Design the cover over the left front arm joint of a small folding drone. Origin on the floor under the drone's middle, x to its left, nose toward -y; mm.

- It stands on the front frame at z 19.5. Screws of 1.7 mm rise from below at (15.4, -52.5), (38.4, -63.1) and on the arm's axis. Round the first of them the frame has a socket, 3.55 across and 1 deep.
- The arm turns 115° about a vertical axis at (47.7, -57.3). Its knuckle is 13.2 across, with its top at z 23.95 and a 4.6 bore. An O-ring, 4 × 1.2, lies on it. The folded arm stops against a 4.2 post at (41.9, -47.4), whose lower half stands in the frame, up to z 19.5.
- A further screw at (14.8, -35) passes between the frame's tower, top z 24.2, and the top shell's boss, underside z 27.2. The cover must be gripped there.
- The camera's 3 mm trunnion lies in an open saddle at x 11.65 to 12.85, y -62.5, z 17.2, and must not lift out.
- The arm brings 0.9 N of thrust, 53 from its axis, and landing shocks.
- The nose surround sits against the cover's front, on a plane that passes y -65.3 at z 17.2 and leans 24° from the vertical, its top forward.
- The top is perforated, as styling.
- Yearly need: 100,000.

The cover is part of the structure, since the arm's upper bearing sits in it. It is an ABS injection moulding with a 1.1 mm skin, drawn vertically.

A half journal reaches into the knuckle's bore from above, inside a 9.6 mm ring that leaves 0.2 mm of end play. The recess in that ring squeezes the O-ring from 1.2 to 0.96 mm, so the arm doesn't rattle.

At the inner screw a lug 3 mm thick fills the space between tower and boss. Two ribs, spread 30° to either side, carry it, so the clamped joint ties the cover to both neighbours.

A tongue about 1 mm thick drops into the saddle and ends at z 18.8, just 0.1 mm over the trunnion: it keeps the camera in without braking it.

The styling holes shrink from 2 mm near the middle of the field to 1.1 mm at its edge. A gap of 0.1 mm is left along the top shell.

CAD program (CadQuery, mm):

```python
"""Left shoulder cover."""

import math
import cadquery as cq

ROTOR_PITCH = 180
ARM_ANGLE = 35
SEAM_Z = 19.5  # where the upper and lower shells meet
WALL = 1.1
DRAFT = 1
BOSS_DRAFT = 0.7
PIVOT_ALONG, PIVOT_ASIDE = 56.5, -2.5  # the fold axis on the arm's line; aside is positive away from the waist
FRONT_FOLD = 115
COS, SIN = math.cos(math.radians(ARM_ANGLE)), math.sin(math.radians(ARM_ANGLE))
ARM_ORIGIN = ROTOR_PITCH / 2 * (1 - SIN / COS)  # where the arms' lines cross the centre line
FRONT = -1
REAR = 1
FUSELAGE = [(-90, 15, 29, 11, 2.2, 2.8), (-74, 17, 32, 9, 2.2, 2.8), (-62, 18.5, 34, 7.5, 2.2, 3), (-48, 20, 35.5, 6.5, 2.2, 3.5), (-28, 21.5, 37.3, 6, 2.2, 4),
            (-10, 22.5, 38, 6, 2.2, 4), (5, 22.5, 38, 6, 2.2, 4), (20, 22.5, 37.2, 6, 2.2, 4), (35, 22, 35.5, 6, 2.2, 4), (48, 21.5, 33.2, 6, 2.5, 4), (66, 21, 30.2, 6, 3.8, 4)]
SHOULDER = [(0, 11, 29.5, 11.5, 4.5, 4.5), (24, 10.5, 29.5, 11.5, 4.5, 4.5), (40, 10.2, 29, 12, 4.5, 4.5), (66, 9, 27.2, 13, 4.5, 4.5)]
WING = [(0, 24, 32, 10, 3.6, 3.6), (20, 20, 30.5, 10, 3.6, 3.6), (35, 16, 29, 11, 3.6, 3.6), (50, 12.3, 27.5, 12, 3.6, 3.6), (66, 8.5, 26, 13, 3.8, 3.8)]
FUSELAGE_ENDS = ((-72, 14), (55, 8))  # where each end starts to close, and over what length
SHOULDER_ENDS = ((24, 14), (58.5, 5.2))
WING_ENDS = ((26, 22), (59.5, 4.7))
SHOULDER_BLEND, WING_BLEND = 6, 6  # the higher, the tighter the fillet into the fuselage
BUTTON_Y = 5


def on_arm(along, aside, end):
    """The plan position of a point given along and beside the line of the left front or rear arm."""
    return along * COS - aside * SIN, end * (ARM_ORIGIN + along * SIN + aside * COS)


RIBS = [((6, -86), (2, -75), (0.5, -46)), ((15, -82), (6, -72), (1.5, -44)), ((17, -68), (8, -63), (2.5, -41)), ((19, -58), (9, -52), (3.5, -38)),
        *((on_arm(*rim, FRONT), on_arm(*heel, FRONT), knee) for rim, heel, knee in [
            ((33, 13), (21, 7), (4, -35)), ((38, 10), (33, 4.5), (4.5, -33.5)), ((49, 10), (46, 4), (5, -32.5)), ((59, 9.5), (55, 3.8), (5.5, -31.5)),
            ((64, 8), (58, 2.8), (6.2, -30.5)), ((64, 0), (58.5, 0), (7, -29.5)), ((64, -8), (58, -2.8), (8, -28.5)), ((59, -9.5), (55, -3.8), (9.2, -27.5)),
            ((47, -10), (45, -4), (11, -25.5)), ((33, -11), (31, -5), (13, -22.5)), ((21, -12), (18, -6.5), (14, -18))]),
        ((23, -20), (14.5, -20), (13.5, -11)), ((23, -7), (13, -7), (12, -2)), ((23, 7), (13, 8), (12, 8)), ((28, 19), (17, 23), (13, 17)),
        *((on_arm(*rim, REAR), on_arm(*heel, REAR), knee) for rim, heel, knee in [
            ((35, -17), (32, -7), (13.5, 23)), ((49, -13), (46, -5), (12.5, 26.5)), ((59, -10), (55, -4), (11.2, 29)), ((64, -8), (58, -2.8), (10, 30.5)),
            ((64, 0), (58.5, 0), (9, 32)), ((64, 8), (58, 2.8), (8.2, 33.5)), ((59, 10), (55, 4), (7.4, 35)), ((48, 13), (45, 5), (6.4, 36)), ((36, 17), (32, 7), (5, 37))]),
        ((14, 62), (12, 51), (3.2, 37)), ((5, 62), (4, 52), (1, 37))]
WATERLINES = 22


def between(rows, place):
    """The sizes at a place, on a smooth curve through the rows."""
    place = min(max(place, rows[0][0]), rows[-1][0])
    k = min(sum(row[0] <= place for row in rows), len(rows) - 1) - 1
    before, a, b, after = rows[max(k - 1, 0)], rows[k], rows[k + 1], rows[min(k + 2, len(rows) - 1)]
    step = b[0] - a[0]
    t = (place - a[0]) / step
    return [(1 + 2 * t) * (1 - t) ** 2 * a[i] + t * t * (3 - 2 * t) * b[i]
            + step * t * (1 - t) * ((1 - t) * (b[i] - before[i]) / (b[0] - before[0]) - t * (after[i] - a[i]) / (after[0] - a[0])) for i in range(1, len(a))]


def share(rows, ends, along, aside, rise):
    """How far out a point lies in the upper half of a body of rows: 0 on its axis, 1 on its surface."""
    half, top, _, power, _ = between(rows, along)
    past = max((ends[0][0] - along) / ends[0][1], (along - ends[1][0]) / ends[1][1], 0)
    plan = (abs(aside / half) ** 3.5 + past ** 3.5) ** (1 / 3.5)
    return (plan ** power + abs(rise / (top - SEAM_Z)) ** power) ** (1 / power) + plan * 0.03 * rise / half + 1e-9


def outward(point):
    """The same for the whole airframe: fuselage, wings and shoulders, blended into each other."""
    x, y, rise = point
    limbs = lambda rows, ends, end: [share(rows, ends, u * COS + (end * y - ARM_ORIGIN) * SIN, (end * y - ARM_ORIGIN) * COS - u * SIN, rise) for u in (x, -x)]
    blend = lambda shares, tight: sum(s ** -tight for s in shares) ** (-1 / tight)
    rear = blend([share(FUSELAGE, FUSELAGE_ENDS, y, x, rise), *limbs(WING, WING_ENDS, REAR)], WING_BLEND)
    return blend([rear, *limbs(SHOULDER, SHOULDER_ENDS, FRONT)], SHOULDER_BLEND)


def on_skin(start, way):
    """Where a ray from inside meets the skin, and the skin's normal there."""
    at = lambda far: [s + far * w for s, w in zip(start, way)]
    far = 1.0
    while outward(at(far + 2)) < 1:
        far += 2
    for _ in range(4):
        here = outward(at(far + 1))
        far -= (here - 1) * 0.001 / (outward(at(far + 1.001)) - here)
    x, y, rise = at(far + 1)
    normal = cq.Vector(*(outward(p) - 1 for p in ((x + 0.001, y, rise), (x, y + 0.001, rise), (x, y, rise + 0.001))))
    return cq.Vector(x, y, SEAM_Z + rise), normal.normalized()


def skin_z(x, y):
    return on_skin((x, y, 0), (0, 0, 1))[0].z


def waterlines():
    """Points and normals of the left half's waterlines, from the seam to the crown."""
    ribs = [[cq.Vector(*p) for p in rib] for rib in RIBS]
    ribs = [[cq.Vector(-p.x, p.y) for p in ribs[0]], *ribs, [cq.Vector(-p.x, p.y) for p in ribs[-1]]]
    ribs = [[p * ((1 - t) ** 2 / 2) + q * (0.5 + t - t * t) + r * (t * t / 2) for p, q, r in zip(a, b, c)] for a, b, c in zip(ribs, ribs[1:], ribs[2:]) for t in (0.25, 0.75)]
    lines = [[] for _ in range(WATERLINES)]
    for k, (rim, heel, knee) in enumerate(ribs):
        out, turn = (rim - heel).normalized(), math.pi * (k + 0.5) / len(ribs)
        crown = cq.Vector(3.2 * math.sin(turn), BUTTON_Y - 6 * math.cos(turn))
        for i, line in enumerate(lines):
            v = i / (WATERLINES - 1)
            lift, late = math.pi / 2 * math.sin(math.pi / 2 * min(v / 0.55, 1)), max(v - 0.15, 0) / 0.85
            w = late * late * 1.7 / (0.7 + late)
            start = heel * (1 - w) ** 3 + knee * (3 * w * (1 - w)) + crown * w ** 3
            line.append(on_skin((start.x, start.y, 0), (out.x * math.cos(lift), out.y * math.cos(lift), math.sin(lift))))
    return lines


SKIN_LINES = waterlines()


def skin(depth=0.0):
    """The upper outer body, lofted through its waterlines; with a depth, the smaller body that lies so far under the skin and reaches past the seam."""
    lines = [[point - normal * depth for point, normal in line] for line in SKIN_LINES]
    for k, level in ((0, SEAM_Z - depth / 3), (-1, sum(p.z for p in lines[-1]) / len(lines[-1]))):
        lines[k] = [cq.Vector(p.x, p.y, level) for p in lines[k]]
    loops = [line + [cq.Vector(-p.x, p.y, p.z) for p in line[::-1]] for line in lines]
    wires = [cq.Wire.assembleEdges([cq.Edge.makeSpline(loop, periodic=True, parameters=list(range(len(loop) + 1)))]) for loop in loops]
    return cq.Workplane(obj=cq.Solid.makeLoft(wires))


PILOT_D = 1.3
CLEAR_D = 1.9
BOSS_D = 3.6
SPIGOT = 1
PILOT_TOP = 24.2
FRAME_SCREW, CHEEK_SCREW = (14.8, -35), (15.4, -52.5)
TIP_SCREW = (-4.3, 10.1)  # from the fold axis
KNUCKLE_R, KNUCKLE_HALF = 6.6, 4.45
JOURNAL_D = 4.4
END_PLAY = 0.2
THRUST_D = 9.6
PRELOAD_GAP = 0.96
SLOT_HALF, SLOT_R, SLOT_B = 4.7, 4.2, 10.1
LUG_A, LUG_HALF = -0.7, 2.5
ROOT_B = -6.3
NECK_A = 40
NECK_HALF_W = 4.5
MOTOR_B = -PIVOT_ASIDE
BEAM_TAPER = math.degrees(math.atan2(MOTOR_B - NECK_HALF_W - ROOT_B, NECK_A - LUG_A))
STOP_D, STOP_REACH = 4.2, 8  # the post that stops the folded arm
SHOULDER_EDGE = [(27, -11.2), (22.6, -11.4), (20.3, -13.4), (18.4, -20), (17.2, -33), (15, -46), (12.8, -53.5), (10, -58.8), (7, -62.7), (5.4, -66.5), (5, -78)]
PANEL_GAP = 0.1
NOSE_Y, NOSE_Z, NOSE_LEAN = -65.3, 17.2, 24  # the leaning face that the surround sits on
HOLE_ROWS, HOLE_FIRST, HOLE_STEP, HOLE_PITCH, HOLE_FIELD, HOLE_D = 9, 25, 3, 3.3, (36.5, 14, 8.4), (2.2, 1.1)
COVER_LUG_Z = (24.2, 27.2)
COVER_LUG_D = 4.2
LUG_RIB_L, LUG_RIB_SPREAD, COVER_LAP_Z = 6.5, 30, 30  # two ribs carry each lug; those of a cover lap under the top shell's edge
RIB_T = 1
TILT_Y = -62.5
TILT_Z = 17.2
CAMERA_W = 21.6
TRUNNION_D, SADDLE_X, SADDLE_T = 3, CAMERA_W / 2 + 0.85, 1.2


def group(shapes):
    """Several shapes on one stack, to be joined or cut together."""
    return cq.Workplane().newObject(shapes)


def peg(at, root, tip, d, draft=DRAFT):
    """A round boss or core pin from its root height to its tip height, d across at the tip."""
    height = abs(tip - root)
    base, way = cq.Vector(*at, root), cq.Vector(0, 0, math.copysign(1, tip - root))
    if not draft:
        return cq.Solid.makeCylinder(d / 2, height, base, way)
    return cq.Solid.makeCone(d / 2 + height * math.tan(math.radians(draft)), d / 2, height, base, way)


def pad(x, y, root, tip, draft=DRAFT):
    """A rib or pocket from its root height to its tip height, where it spans x and y."""
    grow = abs(tip - root) * math.tan(math.radians(draft))
    (x0, x1), (y0, y1) = x, y
    return cq.Solid.makeLoft([
        cq.Wire.makePolygon([cq.Vector(x0 - g, y0 - g, z), cq.Vector(x1 + g, y0 - g, z), cq.Vector(x1 + g, y1 + g, z), cq.Vector(x0 - g, y1 + g, z)], close=True)
        for g, z in ((grow, root), (0, tip))], True)


def turned(point, angle):
    (x, y), a = point, math.radians(angle)
    return x * math.cos(a) - y * math.sin(a), x * math.sin(a) + y * math.cos(a)


def at_pivot(point, end):
    return on_arm(PIVOT_ALONG + point[0], PIVOT_ASIDE + point[1], end)


def arm_slot():
    """The room that the left front arm sweeps, and the notch that its lug stops in."""
    sweep = (
        cq.Workplane("YZ", origin=(-30, 0, 0))
        .center(20 - KNUCKLE_R - 0.8, 0)
        .rect(40, 2 * SLOT_HALF)
        .extrude(66)
        .edges("|X")
        .fillet(SLOT_R)
        .rotate((0, 0, 0), (0, 0, 1), BEAM_TAPER - FRONT_FOLD)
    )
    limit = (
        cq.Workplane("YZ", origin=(-40, 0, 0))
        .polyline([(SLOT_B - 0.2, 8), (-40, 8), (-40, -8), (SLOT_B + 0.2, -8)])
        .close()
        .extrude(54)
    )
    # Built about the fold axis of the rear corner, then mirrored to the front
    return (
        sweep.intersect(limit)
        .union(pad((LUG_A, 10), (SLOT_B - 1, 15), -LUG_HALF, LUG_HALF, 0))
        .rotate((0, 0, 0), (0, 0, 1), ARM_ANGLE)
        .translate((*at_pivot((0, 0), REAR), SEAM_Z))
        .mirror("XZ")
    )


def nose_y(z):
    return NOSE_Y - (z - NOSE_Z) * math.tan(math.radians(NOSE_LEAN))


def ahead_of_nose(half=23, bottom=2, top=42):
    return (
        cq.Workplane("YZ")
        .polyline([(nose_y(bottom), bottom), (nose_y(top), top), (-100, top), (-100, bottom)])
        .close()
        .extrude(half, both=True)
    )


def shoulder_zone(gap=0.0):
    """The plan of the left shoulder cover."""
    edge = [(x + gap, y - gap) for x, y in SHOULDER_EDGE]
    return (
        cq.Workplane("XY")
        .moveTo(*edge[0])
        .spline(edge[1:], includeCurrent=True)
        .lineTo(edge[-1][0], -92)
        .lineTo(70, -92)
        .lineTo(70, edge[0][1])
        .close()
        .extrude(45)
    )


def upper_boss(at):
    return peg(at, skin_z(*at) + 2, SEAM_Z - 0.5, BOSS_D, BOSS_DRAFT)


def pilot(at, mouth=SEAM_Z - SPIGOT - 0.1, end=PILOT_TOP):
    return peg(at, mouth, end, PILOT_D - 0.04, BOSS_DRAFT)


def spigot(at, seam=SEAM_Z):
    return peg(at, seam + 0.3, seam - SPIGOT, BOSS_D - 0.2, 0)


def lug_ribs(at, root, tip, length=LUG_RIB_L):
    """Two ribs that spread from a screw's lug toward the shell that carries it."""
    return [pad((0, length), (-RIB_T / 2, RIB_T / 2), root, tip, BOSS_DRAFT).moved(cq.Location(cq.Vector(*at, 0), cq.Vector(0, 0, 1), way * LUG_RIB_SPREAD)) for way in (1, -1)]


def fold_stop():
    """Where the post stands that the folded arm's flank meets."""
    flank = (ROOT_B - LUG_A * math.tan(math.radians(BEAM_TAPER))) * math.cos(math.radians(BEAM_TAPER))
    return at_pivot(turned((STOP_REACH, flank - STOP_D / 2 - 0.02), BEAM_TAPER - FRONT_FOLD), FRONT)


def half_journal(axis, root):
    """The upper shell's half of the journal, with a lead-in at the seam."""
    return [peg(axis, root, SEAM_Z + 0.4, JOURNAL_D - 0.1, BOSS_DRAFT), peg(axis, SEAM_Z + 0.4, SEAM_Z - 0.2, JOURNAL_D - 1.3, 45)]


def upper_pivot():
    """Half journal, thrust ring with the O-ring's recess, tip boss and half fold stop in the cover, and their holes."""
    axis, tip, face = at_pivot((0, 0), FRONT), at_pivot(TIP_SCREW, FRONT), SEAM_Z + KNUCKLE_HALF + END_PLAY
    ring = peg(axis, face + 4, face, THRUST_D, 0).cut(peg(axis, face - 1, SEAM_Z + KNUCKLE_HALF + PRELOAD_GAP, THRUST_D - 2 * RIB_T, 0))
    inside = [ring, *half_journal(axis, face + 3), upper_boss(tip), peg(fold_stop(), face + 7, SEAM_Z - 0.5, STOP_D - 0.04, BOSS_DRAFT)]
    return inside, [pilot(axis, end=PILOT_TOP + 0.8), pilot(tip), peg(fold_stop(), SEAM_Z - 1, face, STOP_D - 2 * WALL, BOSS_DRAFT)]


def perforation():
    """Staggered perforation, finer toward its edge."""
    holes = cq.Workplane("XY", origin=(0, 0, SEAM_Z + 4))
    for row in range(HOLE_ROWS):
        for k in range(-3, 3):
            along, aside = HOLE_FIRST + row * HOLE_STEP, (k + 0.5 + row % 2 / 2) * HOLE_PITCH
            out = math.hypot((along - HOLE_FIELD[0]) / HOLE_FIELD[1], aside / HOLE_FIELD[2])
            if out < 1 and abs(aside) < 7:
                holes = holes.moveTo(*on_arm(along, aside, FRONT)).circle(round(HOLE_D[0] + (HOLE_D[1] - HOLE_D[0]) * out, 1) / 2)
    return holes.extrude(12)


def make_left_shoulder():
    pivot, pivot_pilots = upper_pivot()
    saddle = (SADDLE_X + 0.02, SADDLE_X + SADDLE_T)
    ribs = lug_ribs(FRAME_SCREW, 34, COVER_LUG_Z[0])
    rib_ends = lug_ribs(FRAME_SCREW, COVER_LAP_Z, COVER_LUG_Z[0], BOSS_D)
    room = (
        skin(WALL)
        .union(arm_slot())
        .cut(group([*pivot, *ribs, upper_boss(CHEEK_SCREW), pad(saddle, (TILT_Y - 2.4, TILT_Y + 2.4), 34, SEAM_Z - 0.5, BOSS_DRAFT)]))
    )
    cover = skin().cut(room).intersect(shoulder_zone(PANEL_GAP)).cut(ahead_of_nose())
    # Spigot, and the tongue that keeps the camera's trunnion in its saddle
    tongue = pad((saddle[0] + 0.1, saddle[1] - 0.1), (TILT_Y - 1.4, TILT_Y + 1.4), SEAM_Z + 0.3, TILT_Z + TRUNNION_D / 2 + 0.1, 0)
    cover = cover.union(group([spigot(CHEEK_SCREW), tongue])).cut(group([*pivot_pilots, pilot(CHEEK_SCREW)]))
    # The lug under the top shell's boss
    cover = cover.union(group([peg(FRAME_SCREW, *COVER_LUG_Z[::-1], COVER_LUG_D, BOSS_DRAFT), *rib_ends])).cut(group([
        peg(FRAME_SCREW, COVER_LAP_Z + 0.1, COVER_LUG_Z[1], BOSS_D + 0.3),
        peg(FRAME_SCREW, COVER_LUG_Z[0] - 1, COVER_LUG_Z[1] + 0.1, CLEAR_D, BOSS_DRAFT),
    ]))
    return cover.cut(perforation())


result = make_left_shoulder()
```
